On the front of a machine's steel column, 300 mm wide, a 125 kg tool head climbs on two profile rails, and this piece carries one rail. The rail is 23 mm wide and 1,560 mm long, with M6 screws every 60 mm, the first 30 mm from its end; 12 mm of each screw stands out below the rail. From the axis of the lifting screw, midway between the rails, the rail's centre is 110 mm away, and buffers reach out to 82 mm. The screw's nut needs 63 mm between column and head slide, of which rail and block give 40. Drilling pulls on the rail with up to 2.2 kN. We need 600 a year, and no machine here can mill the column once it is welded into its frame.

The nut needs at least 23 mm under the rail, so I make the finished seat 25 mm thick. At 40 mm wide it leaves 8.5 mm of flat face on both sides of the 23 mm rail and stops 8 mm short of the buffers. Its outer edge stays 20 mm inside the column's edge, which leaves room for a weld.

It is S235 bar, because it is welded to a steel column. The column can't be milled once it is in its frame, and a seat that is milled beforehand isn't good enough, even with a welding jig to keep it straight: out of the jig, the shrinking welds bow seat and column by tenths of a millimetre, where the rail allows hundredths, and a bar of 25 mm has nothing left to mill. So I make the bar 27 mm thick. It is drilled and tapped, welded to the column, and milled down to 25 mm in one setting with the other seat, before the column goes into its frame. The buffers' stops and the column's top plate are welded on before the milling too, or their welds would bow the seats again. The column closes the backs of the holes by then, so they are blown out after milling.

Twenty-six M6 holes are tapped right through: the tap meets no blind bottoms, and 12 mm of thread is twice the screw's diameter. With a screw every 60 mm, the 2.2 kN pull is small beside their preload.

CAD program (FreeCAD, mm):

```python
"""Y rail seat.

The origin is the middle of the face that carries the rail: x runs across the seat, y through it to the column,
and z up along the rail, which is the machine's Y axis. The bar is drawn as it is welded on, with its stock in front of that face.
"""

import FreeCAD as App
import Part
from FreeCAD import Vector


def row(middle, pitch, count):
    return [middle + pitch * (k - (count - 1) / 2) for k in range(count)]


SCREW_D = 6
RAIL_PITCH = 60
Y_RAIL_HOLES = 26
Y_SEAT_T, Y_SEAT_W = 25, 40
Y_SEAT_STOCK = 2  # milled off on the column, before the column goes into its frame

length = Y_RAIL_HOLES * RAIL_PITCH
thickness = Y_SEAT_T + Y_SEAT_STOCK

bar = Part.makeBox(Y_SEAT_W, thickness, length, Vector(-Y_SEAT_W / 2, -Y_SEAT_STOCK, -length / 2))

# Tapped holes for the rail's screws, through the seat and its stock
holes = [
    Part.makeCylinder(SCREW_D / 2, thickness + 2, Vector(0, -Y_SEAT_STOCK - 1, z), Vector(0, 1, 0))
    for z in row(0, RAIL_PITCH, Y_RAIL_HOLES)
]

result = bar.cut(holes)
Part.show(result)
```
